Two uprights hold up the rear of an electronics deck on a small indoor robot. Each stands on the top face of a frame rail, which is the datum, and carries a cross bar whose underside is 127 mm above it. Rail and bar are both 25.4 mm square T-slot aluminium, with slots 6.5 mm wide between lips 2.2 mm thick. Each has a 5.2 mm key hole on the post's axis, so a 1/4-20 screw with its head in the slot can be tightened from the far side.

The deck puts only about 10 N on each post. People will also pick the machine up by the cross bar, which pulls about 113 N on each, half the weight of its 23.1 kg. The joints must not let the post twist. Two are needed a year.

The neighbours already offer a slot and a key hole on the post's axis, so the simplest post is a length of the same T-slot bar with a thread in each end. I saw 6063-T6 bar to 127 mm and tap both ends 1/4-20, 14 mm deep. The bar's own 5.2 mm core hole is the tap drill size, so nothing has to be drilled first.

A half-inch screw loses 2.2 mm to the lip and 1 mm to a winged clip, which leaves 9.5 mm in the thread. That is ample for a 113 N pull. The clip's wings reach into the post's own slots and stop it from twisting; a plain square tube would give them nothing to hold. Sawn length and square ends are all that need care, because they set the deck's height and level.

The model, in CadQuery:

```python
"""Post. It lies along x, centred on the origin; on the robot it is upright, with either end on the rail."""

import math
import cadquery as cq

INCH = 25.4
ENDS = (-1, 1)  # the two ends of the bar, at -x and +x
QUARTER = INCH / 4
BAR = INCH
SLOT_W, LIP, CAVITY_W, WEB, CORE_W, CORE_D = 6.5, 2.2, 14.6, 2.2, 9, 5.2
BAR_CORNER, FLUTE_W, FLUTE_DEEP, FLUTES_AT = 1.2, 2, 0.15, (-9.4, -5.8, 5.8, 9.4)
END_TAP_DEEP = 14  # tapped ends
BOX = 5 * INCH  # height of the post


def bar_outline():
    """Corners of the extrusion's outside, counterclockwise: four faces, each with its T-slot and flutes."""
    top, slope = BAR / 2, WEB / math.sqrt(2)
    slot = [(SLOT_W / 2, top), (SLOT_W / 2, top - LIP), (CAVITY_W / 2, top - LIP), (CAVITY_W / 2, CAVITY_W / 2 + slope), (CORE_W / 2 - slope, CORE_W / 2)]
    flutes = [p for at in FLUTES_AT[:1:-1] for p in ((at + FLUTE_W / 2, top), (at, top - FLUTE_DEEP), (at - FLUTE_W / 2, top))]
    half = flutes + slot
    face = [(top, top), *half, *[(-t, n) for t, n in half[::-1]]]
    return [(t * c - n * s, t * s + n * c) for c, s in ((1, 0), (0, 1), (-1, 0), (0, -1)) for t, n in face]


def make_bar(length, tapped):
    bar = (
        cq.Workplane("YZ")
        .polyline(bar_outline())
        .close()
        .moveTo(0, 0)
        .circle(CORE_D / 2)
        .extrude(length / 2, both=True)
        .edges("|X and (<Y or >Y) and (<Z or >Z)")
        .fillet(BAR_CORNER)
    )
    for end in tapped:
        tap = cq.Workplane("YZ", origin=(end * length / 2, 0, 0)).circle(QUARTER / 2).extrude(-end * END_TAP_DEEP)
        bar = bar.cut(tap)
    return bar


result = make_bar(BOX, ENDS)
```
